Each of an aircraft's four control surfaces is turned by a rod whose M3 shoulder screw sits 30 mm below the hinge axis. The lever that takes this screw is threaded over a 5 mm hinge shaft, bonded against a 4 mm plywood rib, and comes out through the 1 mm skin, whose outer face is 11 mm from the axis; a slot for it can run back from the nose to 12 mm behind the axis. The servo gives 2.5 N m and peaks at 4 N m, on an arm that is also 30 mm long, the rod's line lies 3 mm to the side of the lever's face, and 100 levers are used a year outdoors.

The peak torque puts 4 / 0.03 = 133 N on the screw. A flat lever carries that easily, so I laser-cut it from 3 mm 6061-T6 and anodise it. Three millimetres also gives the M3 screw six turns of thread.

Where the lever leaves the skin it is about 17 mm wide: 133 N x 19 mm on 149 mm³ is 17 MPa. That width is there for the bond. The rear edge reaches 11.8 mm behind the axis, nearly to the end of the slot, so the horn pushes on skin and rib over a long line.

Below the skin it narrows to a rounded end of 4.5 mm radius round the screw. The rod pulls 4.5 mm beside the middle of the lever's thickness, and 133 N x 4.5 mm = 0.6 N m twists the 9 mm width there with about 28 MPa of shear. That is more than the bending gives, but far below the 140 MPa or so at which 6061-T6 yields in shear. The 5.2 mm hole lets the shaft slide through after gluing.

The model, in build123d:

```python
"""Horn."""

from functools import cache
from build123d import *

GLUE = 0.1  # as wide as a bond line; here it is the play round the shaft, which stays dry
SHAFT = 5
ARM = 30
ARM_THICK = 3
CUT = Mode.SUBTRACT


def flat(thick):
    """The plane on which a flat piece is drawn."""
    return Plane.XY.offset(-thick / 2)


@cache
def make_horn():
    with BuildPart() as horn:
        with BuildSketch(flat(ARM_THICK)):
            with BuildLine():
                Polyline((-6, 0), (-4.5, -ARM))
                ThreePointArc((-4.5, -ARM), (0, -ARM - 4.5), (4.5, -ARM))
                Polyline((4.5, -ARM), (11.8, -11), (11.8, 0), (6, 0))
                ThreePointArc((6, 0), (0, 6), (-6, 0))
            make_face()
            Circle(SHAFT / 2 + GLUE, mode=CUT)
            with Locations((0, -ARM)):
                Circle(1.5, mode=CUT)  # M3
        extrude(amount=ARM_THICK)
    return horn.part


result = make_horn()
```
